The outer link of a robot arm is a milled trough, open below, and this part closes it round the elbow. Datum is the elbow axis at the link's underside, x towards the wrist. The link's outline has radius 94 mm here and tapers to 71 at the wrist, 300 away. A bearing ring 165 across stands down through the opening. The flat land for fastening lies between it and the outline. Under the land turns the collar of the arm's lower link, 183 to 192 across, with its top 6 below the datum. From x = 60 on, a separate long lid takes over and must come off without disturbing this part. The elbow carries about 360 N m of bending, which the closed trough shares. Wiped with alcohol; 48 a year.

A closed box is far stiffer than a trough, so this is a structural lid and not a dust cover: 5 mm stainless 304, screwed metal to metal on the land. It is cut by laser, which suits a flat outline at 48 a year, then drilled, countersunk and painted.

The outline follows the link and stands 2 proud of it all round. A 166 bore clears the bearing ring by 0.5. That leaves a band 13 wide round the elbow. The piece ends at x = 60 with half of a 0.1 gap, so the long lid can be taken away while the elbow stays closed.

Six countersunk M4×12 hold it: four round the elbow on radius 89.5, and one on each flank 7 short of the seam. Their heads, 9 across, just fit the band and lie flush, and their threads engage over 7. The collar turns 1 below the lid, so the lid can't be thicker and no head may stand out of it.

CAD program (build123d, mm):

```python
"""Elbow rim. Its origin is on the elbow axis at the outer face, 5 below the link's underside; the face at z = 5 bears on the link."""

import math
from collections import namedtuple
from functools import cache
from build123d import *

CUT, KEEP = Mode.SUBTRACT, Mode.INTERSECT
HERE = Location()
WAY = {"+x": Rot(0, 90, 0), "-x": Rot(0, -90, 0), "+y": Rot(-90, 0, 0), "-y": Rot(90, 0, 0), "+z": Rot(0, 0, 0), "-z": Rot(180, 0, 0)}
SUNK = "ISO10642"
CLEARANCE = {3: 3.4, 4: 4.5, 5: 5.5, 6: 6.6, 8: 9}
COUNTERBORE = {3: 6.5, 4: 8, 5: 9.5, 6: 11, 8: 14}
Row = namedtuple("Row", "head d length grip sink seats")


def screws(head, d, length, way, points, grip, sink=0, frames=(HERE,)):
    """Screws whose heads look along way and bear at the points, in each of the frames."""
    return Row(head, d, length, grip, sink, [frame * Pos(*p) * WAY[way] for frame in frames for p in points])


def polar(radius, angle):
    return radius * math.cos(math.radians(angle)), radius * math.sin(math.radians(angle))


def round_lid(length, first, second, at_end, stations):
    """Points round a link's lid: on a half circle at each end, and at stations along the flanks between them."""
    half = [polar(first, 90 + 180 * k / at_end) for k in range(at_end + 1)]
    flank = [(x, first + (second - first) * x / length) for x in stations]
    return [(x, y, 0) for x, y in half + [(length - u * second / first, v * second / first) for u, v in half] + flank + [(u, -v) for u, v in flank]]


def either(*sizes):
    return [side * size for size in sizes for side in (-1, 1)]


LINK = 300
ARM_BEARING = (80, 165, 22)
LID_T, LID_PROUD = 5, 2  # the steel lids bear metal to metal and close the links to box sections
LID_AT = Pos(0, 0, -LID_T)
INNER_SEAM = 100
OUTER_SEAM = 60
SEAM_GAP = 0.1
SEAM_SCREW = 7
INNER_SEAM_X, OUTER_SEAM_X = ([seam + x for x in either(SEAM_SCREW)] for seam in (INNER_SEAM, OUTER_SEAM))
OUTER_R = (94, 71)
OUTER_LID_R = (89.5, 66.5)
OUTER_LID_POINTS = round_lid(LINK, *OUTER_LID_R, 3, (*OUTER_SEAM_X, 100, 150, 200, 250))
ELBOW_RIM_SCREWS = screws(SUNK, 4, 12, "-z", [p for p in OUTER_LID_POINTS if p[0] < OUTER_SEAM], LID_T, frames=[LID_AT])
PLANES = {"x": (Plane.YZ, 1), "y": (Plane.XZ, -1), "z": (Plane.XY, 1)}
AXES = {"x": (1, 0, 0), "y": (0, 1, 0), "z": (0, 0, 1)}


def across(axis, level):
    """The sketch plane across an axis; its coordinates are (y, z), (x, z) or (x, y)."""
    plane, sign = PLANES[axis]
    return plane.offset(sign * level)


def outline(plane, corners):
    """A sketch through corners (u, v), (u, v, radius) or (u, v, chamfer)."""
    with BuildSketch(plane) as sketch:
        Polygon(*[corner[:2] for corner in corners], align=None)
        for u, v, edge in (corner for corner in corners if len(corner) == 3):
            (fillet if edge > 0 else chamfer)(min(sketch.vertices(), key=lambda p: math.hypot(p.X - u, p.Y - v)), abs(edge))
    return sketch.sketch


def block(xs, ys, zs, mode=Mode.ADD):
    with Locations((sum(xs) / 2, sum(ys) / 2, sum(zs) / 2)):
        Box(*(abs(b - a) for a, b in (xs, ys, zs)), mode=mode)


def rod(diameter, axis, start, end, spots=((0, 0),), mode=Mode.ADD):
    with BuildSketch(across(axis, start)) as sketch:
        with Locations(*spots):
            Circle(diameter / 2)
    extrude(sketch.sketch, end - start, dir=AXES[axis], mode=mode)


def bore(diameter, axis, start, end, spots=((0, 0),)):
    rod(diameter, axis, start, end, spots, CUT)


def turned(profile, mode=Mode.ADD):
    """A body turned about z from corners (radius, z)."""
    revolve(outline(Plane.XZ, profile), Axis.Z, mode=mode)


def taut(wheels, level=0):
    """What a taut line encloses, anticlockwise round wheels (x, y, radius); a negative radius presses on it from outside."""
    spans = []
    for (x, y, r), (x2, y2, r2) in zip(wheels, [*wheels[1:], wheels[0]]):
        angle = math.degrees(math.atan2(y2 - y, x2 - x) - math.acos((r - r2) / math.hypot(x2 - x, y2 - y)))
        spans.append((Vector(x, y) + polar(r, angle), Vector(x2, y2) + polar(r2, angle)))
    with BuildSketch(across("z", level)) as sketch:
        with BuildLine():
            for (a, b), (c, _) in zip(spans, [*spans[1:], spans[0]]):
                Line(a, b)
                TangentArc(b, c, tangent=b - a)
        make_face()
    return sketch.sketch


def wrap(wheels, start, end, mode=Mode.ADD):
    extrude(taut(wheels, start), end - start, dir=AXES["z"], mode=mode)


def seats_in(row, place):
    """The row's seats in the coordinates of the piece that stands at place."""
    return [place.inverse() * seat for seat in row.seats]


def sink_holes(profile, seats):
    with BuildPart() as tool:
        turned(profile)
    with Locations(*seats):
        add(tool.part, mode=CUT)


def clear(row, place=HERE):
    """Clearance holes for a row of screws, with their counterbores or countersinks."""
    r = CLEARANCE[row.d] / 2
    if row.head == SUNK:
        mouth = [(r, r - 1.12 * row.d), (1.12 * row.d, 0), (0, 0)]
    elif row.sink:
        mouth = [(r, 0), (COUNTERBORE[row.d] / 2, 0), (COUNTERBORE[row.d] / 2, row.sink), (0, row.sink)]
    else:
        mouth = [(r, 0), (0, 0)]
    sink_holes([(0, -row.grip - 0.5), (r, -row.grip - 0.5), *mouth], seats_in(row, place))


def link_ends(first, second, more=0):
    return [(0, 0, first + more), (LINK, 0, second + more)]


def lid_piece(ends, seam, side):
    """A link's lid, beyond its seam (side 1) or short of it (-1)."""
    wrap(link_ends(*ends, LID_PROUD), 0, LID_T)
    block((seam + side * SEAM_GAP / 2, side * 2 * LINK), either(LINK), (0, LID_T), KEEP)


@cache
def make_elbow_rim():
    with BuildPart() as part:
        lid_piece(OUTER_R, OUTER_SEAM, -1)
        bore(ARM_BEARING[1] + 1, "z", 0, LID_T)
        clear(ELBOW_RIM_SCREWS, LID_AT)
    return part.part


result = make_elbow_rim()
```
